Housing of a hand-driven rotary table for milling, used flat on its back or upright on its foot. Datum: table axis and back face.

- Table: 200 mm across, its back bearing 66 mm up; 55 mm journal, 0.02 mm play, carrying 42 N m upright; sealed spigot 170 x 6 mm; 80 mm retaining plate behind.
- Worm wheel: 138.3 mm across, 38 to 60 mm up, in 0.18 litres of oil.
- Worm sleeve: 40 mm, from a side face 106 mm out, axis 81.6 mm below, 40 mm up; M8 lock screw 30 mm above it.
- Two opposite M8 clamp screws 110 mm out, 5.8 kN each.
- On the worm's side: pointer with an M5 screw, its seat level with the table's rim; 8 mm ball oiler for the ring face; M16 x 1.5 sight glass. M12 x 1.5 plugs for filling and draining.
- Flat: keys for a 14 mm slot, one M12 bolt at the lug, one strap clamp at the foot.
- Upright: sole 135 mm below the axis, two M10 bolts 150 mm apart, 82 mm from the back.
- 1,500 N anywhere on the table; coolant and chips.
- 400 a year.

The table's accuracy depends on a bearing face square to its journal bore, so one casting carries both and they are cut in one set-up. Grey iron suits an oiled plain journal, and sand casting forms the gear room, foot and lug together, with 1.2 degrees of draft and 3 mm of machining stock.

The 55 mm bore is 44 mm long. Upright, 42 N m / 0.022 m puts 1.9 kN on each half, or 1.6 MPa, so it needs no bush.

Outside the spigot's bore, a ring face supports the table's rim over 13.5 mm. The clamp bosses are level with it and are milled in the same cut.

On the foot, 1,500 N at the table's top, 235 mm up, pulls the two bolts with 1,500 x 235 / 82 = 4.3 kN. They hold a toe 20 mm thick. Lying flat, a forked lug with a 17 mm slot takes the M12 bolt, and a pocket 23 mm deep in the sole takes the strap clamp, so that both ends are held.

CAD program (build123d, mm):

```python
"""Body."""

from math import cos, pi, radians, sin, tan
from build123d import *

PITCH = {5: 0.8, 6: 1, 8: 1.25, 10: 1.5, 12: 1.75}
BURR = 0.4
STOCK, DRAFT, CAST_R, BLEND_R = 3, 1.2, 4, 3  # castings: machining stock, degrees, corners, blends
LEAD_IN = 1
LEAD_ANGLE = 30
LEAD_L = LEAD_IN / tan(radians(LEAD_ANGLE))
BOLT_SPAN, BOLT_Y = 150, 22
HEIGHT, CENTRE_H, RING_Z = 104, 135, 66
DRUM_R, FLANGE_R, FLANGE_T, FLANGE_FILLET = 103, 112, 12, 6
FOOT_W, BLOCK_TOP, BLOCK_Z = 207, -42, 58
TOE_T, TOE_Z, CRADLE_R, CRADLE_T = 20, 102, 170, 12
FOOT_SLOT_W, FOOT_SLOT_L, SEAT_FROM, SEAT_CUTTER = 13, 24, 50, 19.05
LUG_W, LUG_TOP, LUG_T = 87, 132, 18
LUG_SLOT_W, LUG_SLOT_Y, LUG_SEAT_W, LUG_SEAT_Z, LUG_SEAT_R = 17, 107, 32, 16.5, 7
CLAMP_ANGLE, CLAMP_R, BOSS_R, BOSS_W, BOSS_Z = -25, 110, 122, 26, 46
PAD_X, PAD_W, PAD_FROM, PAD_TO = 106, 85, -125, 12  # worm housing
CAVITY_R, FLOOR_Z, HUB_R, HUB_Z = 82, 24, 39, 54  # gear room and bearing boss
RECESS_D, RECESS_DEPTH = 82, 10
POCKET_W, POCKET_DEPTH, POCKET_H, POCKET_Z = 120, 23, 30, 16  # takes a strap clamp when lying flat
TENON_W = 14
TENON_L = 20
TENON_SEAT = 4
TENON_Y = (88, -116)
GLASS_Y, GLASS_Z, PLUG_ANGLE, PLUG_Z, WALL_DEPTH = -28, 35, 135, 47, 36  # the filler is above the oil, flat or upright
DRAIN_X, DRAIN_Y = -22, -93  # from the back into the worm's trough
OIL_RING_R, OIL_RING_DEPTH, FEED_D, FEED_Z = 93, 1, 3, 56  # oil groove in the ring face and its oiler
TAP_DEPTH, CLAMP_TAP_DEPTH, TAP_BEYOND = 12, 14, 2  # blind threads
TABLE_D = 200
JOURNAL_D = 55
SPIGOT_D = 170
SPIGOT_H = 6
OILER_D = 8
OILER_L = 8
OILWAY_D = 4
MODULE = 1.5
TEETH = 90
HELIX = 3.5
LEAD = pi * MODULE / cos(radians(HELIX))
WHEEL_PD, WORM_PD = TEETH * LEAD / pi, MODULE / sin(radians(HELIX))
CENTRES = (WHEEL_PD + WORM_PD) / 2
ECCENTRIC = 5
MESH_ANGLE = 70
SLEEVE_Y = -CENTRES - ECCENTRIC * cos(radians(MESH_ANGLE))  # in the body
SLEEVE_Z, SLEEVE_D, SEAT_DEPTH = 40, 40, 68  # so high that flange, collar and dial clear the machine's table when lying flat
PILOT_D, PILOT_DEPTH = 39.5, 132  # the worm lies free in the drilled end of the bore
LOCK_R = 30
CLAMP_LEVER = dict(d=10, ball=17, reach=57)
CLAMP_SCREW = dict(d=8, length=28.5, plain=8, head_l=20, lever_z=8.5, lever_d=CLAMP_LEVER["d"])
LOCK_LEVER = dict(d=8, ball=13, reach=45)
LOCK_SCREW = dict(d=8, length=23, plain=9.5, head_l=17, lever_z=6.5, lever_d=LOCK_LEVER["d"])
NOSE_GAP = 0.3
POINTER_SLOT_Y = 18
POINTER_SEAT_W = 32
POINTER_SEAT = PAD_X - TABLE_D / 2
POINTER_Z = RING_Z - NOSE_GAP
UP = (Align.CENTER, Align.CENTER, Align.MIN)
DOWN = (Align.CENTER, Align.CENTER, Align.MAX)
FLIP = Rot(180, 0, 0)


def vee_rings(radii, z, depth):
    with BuildSketch(Plane.XZ) as section:
        with Locations([(r, z) for r in radii]):
            RegularPolygon(depth, 4)
    revolve(section.sketch, Axis.Z, mode=Mode.SUBTRACT)


def core_d(d, pitch=None):
    return round(d - (pitch or PITCH[d]), 1)


def hole(d, depth):
    Cylinder(d / 2, depth, align=DOWN, mode=Mode.SUBTRACT)


def lead_in(d):
    """The countersunk mouth of a bore that an O-ring enters."""
    Cone(d / 2, d / 2 + LEAD_IN, LEAD_L, align=DOWN, mode=Mode.SUBTRACT)


def tapped(d, depth):
    """A blind thread, drilled two pitches deeper than it is tapped."""
    hole(d, depth)
    hole(core_d(d), depth + 2 * PITCH[d])


def square_edges(part, plane):
    """The sharp outside edges of the part's faces in a plane, but for the mouths of drilled holes."""
    def sharp(edge):
        return not all(part.is_inside(edge @ 0.5 - plane.z_dir * 0.2 + plane.z_dir.cross(edge % 0.5) * side) for side in (-0.1, 0.1))

    edges = part.faces().filter_by(plane).filter_by(lambda face: plane.contains(face.center(), 0.01)).edges()
    return edges.filter_by(lambda edge: not edge.is_closed or edge.radius > 10).filter_by(sharp)


def radial(r, angle, z):
    """A place on a cylinder about z, looking outward."""
    return Rot(0, 0, angle) * Pos(r, 0, z) * Rot(0, 90, 0)


def sole_pocket(beyond):
    """The cored pocket in the sole, reaching so far out of it."""
    with BuildPart() as pocket:
        with BuildSketch(Plane.XZ.offset(CENTRE_H - POCKET_DEPTH)):
            with Locations((0, POCKET_Z + POCKET_H / 2)):
                RectangleRounded(POCKET_W, POCKET_H, 2 * CAST_R)
        extrude(amount=POCKET_DEPTH + beyond, taper=-DRAFT)
        fillet(pocket.edges().group_by(Axis.Y)[-1], CAST_R)
    return pocket.part


def body_casting():
    """The body as it leaves the sand, parted at its back."""
    back, top, slope = Plane.XY.offset(-STOCK), RING_Z + STOCK, tan(radians(DRAFT))
    sole = -CENTRE_H - STOCK - TOE_Z * slope / 2
    with BuildPart() as cradle:
        with BuildSketch(Plane.XY.offset(BLOCK_Z)):
            Rectangle(2 * FOOT_W, 2 * (CENTRE_H - TOE_T - STOCK))
            with Locations((0, CRADLE_R + CRADLE_T - CENTRE_H)):
                Circle(CRADLE_R)
        extrude(amount=TOE_Z, taper=-DRAFT)
        fillet(cradle.edges().group_by(Axis.Z)[0], BLEND_R)
    with BuildPart() as foot:
        with BuildSketch(back):
            with Locations((0, (sole + BLOCK_TOP) / 2)):
                RectangleRounded(FOOT_W, BLOCK_TOP - sole, CAST_R)
        extrude(amount=TOE_Z + 2 * STOCK, taper=DRAFT)
        add(cradle.part, mode=Mode.SUBTRACT)
        with BuildSketch(Plane.XY.offset(BOSS_Z)):  # both clamp bosses
            RectangleRounded(2 * BOSS_R, BOSS_W, CAST_R / 2, rotation=CLAMP_ANGLE)
        extrude(amount=top - BOSS_Z, taper=DRAFT)
    with BuildPart() as lug:
        with BuildSketch(back):
            with Locations((0, LUG_TOP / 2)):
                RectangleRounded(LUG_W, LUG_TOP, CAST_R)
        extrude(amount=LUG_T + STOCK, taper=DRAFT)
        fillet(lug.edges().group_by(Axis.Z)[-1], CAST_R / 2)
    with BuildPart() as body:
        with BuildSketch(Plane.XZ) as drum:
            Polygon((0, -STOCK), (FLANGE_R, -STOCK), (FLANGE_R - (FLANGE_T + STOCK) * slope, FLANGE_T),
                    (DRUM_R + (top - FLANGE_T) * slope, FLANGE_T), (DRUM_R, top), (0, top), align=None)
            root, rim = drum.vertices().group_by(Axis.Y)[1].sort_by(Axis.X)
            fillet(root, FLANGE_FILLET)
            fillet(drum.vertices().sort_by_distance(rim)[0], 1)
        revolve(axis=Axis.Z)
        for feature in (lug, foot):
            add(feature.part)
            fillet(body.edges(Select.NEW), BLEND_R)
        with BuildSketch(back):  # worm housing
            with Locations((PAD_W / 2 - PAD_X - STOCK - 1, (PAD_FROM + PAD_TO) / 2)):
                RectangleRounded(PAD_W, PAD_TO - PAD_FROM, CAST_R)
        extrude(amount=top + STOCK, taper=DRAFT)
        fillet(body.edges(Select.NEW).sort_by(SortBy.LENGTH)[-1], BLEND_R)
        with BuildSketch(Plane.XZ) as room:
            bore = JOURNAL_D / 2 - STOCK
            Polygon((0, -STOCK), (bore - 2, -STOCK), (bore, HUB_Z), (HUB_R, HUB_Z), (HUB_R + 1.5, FLOOR_Z),
                    (CAVITY_R - 2, FLOOR_Z), (CAVITY_R, top), (0, top), align=None)
            fillet(room.vertices().group_by(Axis.Y)[1], CAST_R)
        revolve(axis=Axis.Z, mode=Mode.SUBTRACT)
        add(sole_pocket(2 * STOCK), mode=Mode.SUBTRACT)
    return body.part


SIDE = Plane((-PAD_X, 0, 0), x_dir=(0, 0, 1), z_dir=(-1, 0, 0))  # the handwheel's side; its x and y are the body's z and y
FOOT_SLOTS = [(side * BOLT_SPAN / 2, HEIGHT - BOLT_Y) for side in (-1, 1)]
PLUG_AT = radial(DRUM_R + 1, PLUG_ANGLE, PLUG_Z)
DRAIN_AT = Pos(DRAIN_X, DRAIN_Y) * FLIP
FEED_X = (OIL_RING_R**2 - GLASS_Y**2) ** 0.5


def machined_body():
    """The body before its edges are broken."""
    with BuildPart() as body:
        add(body_casting())
        for face in (Plane.XY, Plane.ZX.offset(-CENTRE_H), Plane.YX.offset(-TOE_Z)):
            split(bisect_by=face)
        with Locations((0, TOE_T - CENTRE_H, RING_Z)):  # ring face and bolt seats
            Box(2 * FOOT_W, 2 * CENTRE_H, HEIGHT, align=(Align.CENTER, Align.MIN, Align.MIN), mode=Mode.SUBTRACT)
        with BuildSketch(Plane.XY.offset(BLOCK_Z)):
            with Locations((SEAT_FROM + FOOT_W / 2, TOE_T - CENTRE_H + SEAT_CUTTER / 2)):
                SlotCenterToCenter(FOOT_W, SEAT_CUTTER)
        extrude(amount=HEIGHT, mode=Mode.SUBTRACT)
        with BuildSketch(SIDE):
            with Locations((0, -CENTRE_H)):
                Rectangle(HEIGHT, CENTRE_H + 2 * PAD_TO, align=Align.MIN)
                Rectangle(SLEEVE_Z, 2 * CENTRE_H, align=Align.MIN)
        extrude(amount=PAD_W, mode=Mode.SUBTRACT)
        with BuildSketch(SIDE):  # the pointer's seat
            with Locations((POINTER_Z, 0)):
                SlotCenterToCenter(2 * POINTER_SLOT_Y, POINTER_SEAT_W)
        extrude(amount=POINTER_SEAT, both=True, mode=Mode.SUBTRACT)
        with Locations((0, 0, HUB_Z)):
            Hole(JOURNAL_D / 2)
            lead_in(JOURNAL_D)
        with Locations((0, 0, RING_Z)):
            hole(SPIGOT_D, SPIGOT_H + 1)
            lead_in(SPIGOT_D)
        vee_rings([OIL_RING_R], RING_Z, OIL_RING_DEPTH)
        Cylinder(RECESS_D / 2, RECESS_DEPTH, align=UP, mode=Mode.SUBTRACT)
        with BuildSketch():  # fork of the lug
            with Locations((0, LUG_TOP)):
                SlotOverall(2 * (LUG_TOP - LUG_SLOT_Y), LUG_SLOT_W, rotation=90)
        extrude(amount=RING_Z, mode=Mode.SUBTRACT)
        with BuildSketch(Plane.XY.offset(LUG_SEAT_Z)):
            with Locations((0, LUG_TOP)):
                RectangleRounded(LUG_SEAT_W, 2 * (LUG_TOP - LUG_SLOT_Y + 1), LUG_SEAT_R)
        extrude(amount=RING_Z, mode=Mode.SUBTRACT)
        with BuildSketch(Plane.XZ.offset(CENTRE_H)):
            with Locations(FOOT_SLOTS):
                SlotOverall(FOOT_SLOT_L, FOOT_SLOT_W)
        extrude(amount=-TOE_T, mode=Mode.SUBTRACT)
        with BuildSketch():
            with Locations([(0, y) for y in TENON_Y]):
                SlotCenterToCenter(TENON_L, TENON_W, rotation=90)
        extrude(amount=TENON_SEAT, mode=Mode.SUBTRACT)
        with Locations([Location((0, y, TENON_SEAT), (180, 0, 0)) for y in TENON_Y]):
            tapped(5, TAP_DEPTH + TAP_BEYOND)
        with Locations(SIDE):
            with Locations((SLEEVE_Z, SLEEVE_Y)):
                hole(SLEEVE_D, SEAT_DEPTH)
                hole(PILOT_D, PILOT_DEPTH)
                lead_in(SLEEVE_D)
            with Locations((SLEEVE_Z, SLEEVE_Y + LOCK_R)):
                tapped(LOCK_SCREW["d"], CLAMP_TAP_DEPTH)
            with Locations((FEED_Z, GLASS_Y)):
                hole(OILER_D, OILER_L + 1)
                hole(OILWAY_D, PAD_X - FEED_X + OILWAY_D / 2)
            with Locations((GLASS_Z, GLASS_Y)):
                hole(16, TAP_DEPTH)
                hole(core_d(16, 1.5), WALL_DEPTH)
            with Locations((POINTER_Z - POINTER_SLOT_Y, 0, -POINTER_SEAT)):
                tapped(5, TAP_DEPTH - TAP_BEYOND)
        with Locations(PLUG_AT, DRAIN_AT):
            hole(12, TAP_DEPTH + STOCK)
            hole(core_d(12, 1.5), WALL_DEPTH)
        with Locations((0, 0, RING_Z)):
            with PolarLocations(CLAMP_R, 2, CLAMP_ANGLE):
                tapped(CLAMP_SCREW["d"], CLAMP_TAP_DEPTH)
            with Locations((-FEED_X, GLASS_Y)):
                hole(FEED_D, RING_Z - FEED_Z)
    return body.part


def open_edges(body):
    """The cut edges that a hand meets, by the face that they bound."""
    edges = {name: square_edges(body, Plane.XY.offset(z)) for name, z in dict(back=0, lug=LUG_T, block=BLOCK_Z, ring=RING_Z, toe=TOE_Z).items()}
    edges["ring"] = edges["ring"].filter_by(lambda edge: edge.distance_to((0, 0, RING_Z)) > OIL_RING_R + FEED_D)
    edges["ledge"] = square_edges(body, Plane.XY.offset(RING_Z + STOCK)).sort_by(SortBy.LENGTH)[-1:]
    edges["sole"] = square_edges(body, Plane.XZ.offset(CENTRE_H))
    edges["seats"] = square_edges(body, Plane.ZX.offset(TOE_T - CENTRE_H)).filter_by(Axis.Z, tolerance=2 * DRAFT).sort_by(SortBy.LENGTH)[-2:]
    edges["side"] = square_edges(body, SIDE).filter_by_position(Axis.Y, -CENTRE_H, PAD_TO)
    edges["pointer"] = body.edges().sort_by_distance((-DRUM_R, POINTER_SEAT_W / 2, POINTER_Z - POINTER_SLOT_Y))[:3].sort_by(SortBy.LENGTH)[1:]
    edges["fork"] = square_edges(body, Plane.XY.offset(LUG_SEAT_Z)).filter_by_position(Axis.Y, 0, LUG_TOP - CAST_R)
    edges["fork ends"] = ShapeList(square_edges(body, wall.offset(-LUG_SLOT_W / 2)).sort_by(Axis.Y)[-1] for wall in (Plane.YZ, Plane.ZY))
    return edges


def flange_edge():
    """Where the side face crosses the flange. Its chamfer fades out into rim and fillet."""
    return ThreePointArc(*[(-PAD_X, PAD_TO + y, FLANGE_T + z) for y, z in ((24, 0), (9, 0.4), (2, 1.4))])


path = Pos(0, 0, 1) * flange_edge()
with BuildPart() as body:
    add(machined_body())
    chamfer([edge for edges in open_edges(body.part).values() for edge in edges], BURR)
    with BuildSketch(Plane(path @ 0, x_dir=(1, 0, 0), z_dir=path % 0)):
        RegularPolygon(1 + BURR, 4)
    sweep(path=path, mode=Mode.SUBTRACT)

result = body.part
```
